The top of a hand pump's barrel needs a part that guides the rod, lets air in and stops the plunger at both ends of its travel. Measure from the barrel's upper end.
- Barrel: 30 mm bore, opening to 30.8 mm over the first 1.5 mm; 32 mm outside; two opposite 8 mm holes, 8 mm down.
- Rod: 8 mm, sliding.
- Rubber buffers on the rod, 16 mm across, strike the part from above with up to 450 N and from below with 100 N.
- Air: about 300 cm³ drawn in within a second, also past a buffer that rests on top.
- Room: 30 mm down into the barrel, 3 mm above it, 33 mm across.
- It is fitted by hand, after the plunger, without tools.
- Quantity: 200,000 a year.

I mould it in acetal, which slides on steel and has the spring for a snap. It is a plug 28 mm deep with a 2.5 mm flange on the barrel's end. The 450 N goes into that end, about 59 mm² outside its lead-in, at under 8 MPa. Four ribs tie the rod's hub to the outer sleeve and carry both stops.

Two tongues, 11 mm wide and freed by 2 mm slots, carry buttons that stand 0.9 mm into the barrel's holes. Pressing one in strains its tongue by about 2%, once. An upward blow puts 50 N on each button, or 7 MPa. The buttons are ramped below, so a push seats them.

The rod's hole is 8.3 mm at the top and widens downward. Four 3.6 mm vents give 41 mm², so the air moves at about 7 m/s. They begin 8.1 mm from the axis, just outside the buffer.

The part in CadQuery (millimetres):

```python
"""Guide cap."""

from math import radians, tan
import cadquery as cq

DRAFT = 1  # degrees; long cores have half of it
SLOPE = tan(radians(DRAFT))
PLAY = 0.05
BARREL_D = 32
BORE = 30
CAP_T, CAP_L, CAP_WALL, CAP_RIBS, VENT_D, VENT_R = 2.5, 28, 2.3, 4, 3.6, 9.9
BUTTON_HOLE, BUTTON_Z, TONGUE_ROOT, TONGUE_W, TONGUE_SLOT = 8, -8, -20.5, 11, 2
ROD_D = 8

guide, r, plug, button = ROD_D / 2 + 0.15, BARREL_D / 2, BORE / 2 - 0.05, BUTTON_HOLE / 2 - PLAY
foot, tongue = plug - CAP_L * SLOPE / 2, BUTTON_Z + button + 0.5 - TONGUE_ROOT

cap = (
    cq.Workplane("XZ")
    .polyline([
        (guide, CAP_T), (r - 1.8, CAP_T), (r, 0.7), (r, 0), (plug, 0), (foot, 1 - CAP_L), (foot - 0.5, -CAP_L),
        (plug - CAP_WALL + 0.3, -CAP_L), (plug - CAP_WALL, 0), (7.2, 0), (6.9, -CAP_L), (guide + 0.3, -CAP_L),
    ])
    .close()
    .revolve(360, (0, 0, 0), (0, 1, 0))
)
cap = cap.edges("%CIRCLE").filter(lambda e: abs(e.radius() - (plug - CAP_WALL)) < 0.01).fillet(0.6)
cap = cap.edges("%CIRCLE").filter(lambda e: abs(e.radius() - 7.2) < 0.01).fillet(0.8)

# ribs carry both end stops from the hub to the sleeve
ribs = (
    cq.Workplane("XY")
    .workplane(invert=True)
    .polarArray(5.5, 180 / CAP_RIBS, 360, CAP_RIBS)
    .rect(8.5, 1.8, centered=(False, True))
    .extrude(CAP_L - 1, taper=DRAFT / 2)
)
cap = cap.union(ribs)

cap = (
    cap.faces(">Z")
    .workplane(origin=(0, 0, CAP_T))
    .polarArray(VENT_R, 0, 360, CAP_RIBS)
    .hole(VENT_D, 2 * CAP_T)
)

# a slot frees each tongue
inner, outer = TONGUE_W / 2, TONGUE_W / 2 + TONGUE_SLOT
tip = TONGUE_ROOT + tongue
slot = (
    cq.Workplane("XZ", origin=(0, -VENT_R, 0))
    .polyline([
        (-outer, TONGUE_ROOT), (-inner, TONGUE_ROOT), (-inner, tip), (inner, tip),
        (inner, TONGUE_ROOT), (outer, TONGUE_ROOT), (outer, tip + TONGUE_SLOT), (-outer, tip + TONGUE_SLOT),
    ])
    .close()
    .extrude(r)
    .edges("|Y")
    .fillet(0.5)
)
cap = cap.cut(slot).cut(slot.rotate((0, 0, 0), (0, 0, 1), 180))

# the buttons, ramped below
ramp = (
    cq.Workplane("XZ")
    .polyline([
        (plug - 1, 0), (r - 0.1, 0), (r - 0.1, BUTTON_Z),
        (plug - 0.3, BUTTON_Z - button), (plug - 1, BUTTON_Z - button - 1),
    ])
    .close()
    .revolve(360, (0, 0, 0), (0, 1, 0))
)
buttons = (
    cq.Workplane("XZ", origin=(0, 0, BUTTON_Z))
    .circle(button)
    .extrude(BARREL_D / 2, both=True)
    .intersect(ramp)
)

result = cap.union(buttons)
```
